This part stands a small antenna mast upright on a drone's hatch, and fixes which way the mast faces, because the antenna holds the compass.

Datum: the centre of the hatch's top face, x to the tail, z up. The hatch is 3 mm thick, with a 9 mm hole in its centre and three 3.4 mm holes on a 14 mm radius at 0, 130 and -130°. M3 x 8 screws come up through these. The mast is an 11.11 mm tube with a 1.2 mm wall. Its lower end stands at z = 3, and it has a 2.05 mm hole at z = 11 that must face forward, to -x. The antenna's lead and its plug pass through the centre. The plug is 2.6 x 8 mm, 8.4 mm across its corners, and so passes the mast's 8.7 mm bore. A rubber sleeve, 9 mm across, is then pushed in from below and fills the hole round the lead, through the hatch and on up to z = 3.

The mast carries a 32 g antenna and a light fitting for it, about 135 mm up, at 3 g in a hard landing. Nothing magnetic, please. It stands in rain and spray. 200 yearly.

The shape is round about the mast, so I turn it from 6061 bar, which is not magnetic, and drill the screw holes in a jig.

A 37 mm flange, 5 mm thick, takes the three M3 threads. An 8 mm screw through a 3 mm hatch leaves exactly 5 mm for them. The uneven angles of the holes let the foot go on only one way.

The boss is 19 mm across and rises to 18 mm. Its 11.3 mm bore holds the mast over 15 mm, more than the tube's own diameter, to keep it upright. The bore ends 3 mm above the hatch, where a 9 mm hole goes on for the plug. The step between them is the mast's seat.

An M3 thread at z = 11 faces forward. A dog-point set screw there enters the mast's hole, so it both holds the mast and sets its direction. The boss's 3.85 mm wall gives that screw its thread.

The model, in FreeCAD:

```python
"""Mast foot."""

import math
import FreeCAD as App
import Part
from FreeCAD import Vector

PLUG_WAY_D = 9
MAST_BORE = 11.3
MAST_FOOT_D, MAST_FOOT_T, MAST_BOSS_D, MAST_BOSS_H, MAST_PCD, MAST_FLOOR = 37, 5, 19, 18, 28, 3
MAST_ANGLES = (0, 130, -130)


def polar(r, angle):
    return r * math.cos(math.radians(angle)), r * math.sin(math.radians(angle))


def half_section(points):
    """A face to revolve about Z, through (radius, z)."""
    corners = [Vector(r, 0, z) for r, z in points]
    return Part.Face(Part.makePolygon(corners + corners[:1]))


MAST_HOLES = [polar(MAST_PCD / 2, a) for a in MAST_ANGLES]
MAST_FOOT_OUTSIDE = [(MAST_FOOT_D / 2, 0), (MAST_FOOT_D / 2, MAST_FOOT_T - 0.5), (MAST_FOOT_D / 2 - 0.5, MAST_FOOT_T), (MAST_BOSS_D / 2, MAST_FOOT_T), (MAST_BOSS_D / 2, MAST_BOSS_H - 1.5), (MAST_BOSS_D / 2 - 1.5, MAST_BOSS_H)]
MAST_SCREW_Z = 11

part = half_section([(0, 0), *MAST_FOOT_OUTSIDE, (0, MAST_BOSS_H)]).revolve(Vector(0, 0, 0), Vector(0, 0, 1), 360)
part = part.cut(Part.makeCylinder(MAST_BORE / 2, MAST_BOSS_H - MAST_FLOOR + 1, Vector(0, 0, MAST_FLOOR)))
part = part.cut(Part.makeCylinder(PLUG_WAY_D / 2, MAST_FLOOR + 2, Vector(0, 0, -1)))
for x, y in MAST_HOLES:
    part = part.cut(Part.makeCylinder(1.5, MAST_FOOT_T + 2, Vector(x, y, -1)))  # M3
part = part.cut(Part.makeCylinder(1.5, MAST_BOSS_D / 2 + 1, Vector(-MAST_BOSS_D / 2 - 1, 0, MAST_SCREW_Z), Vector(1, 0, 0)))  # M3 set screw

result = part
Part.show(result)
```
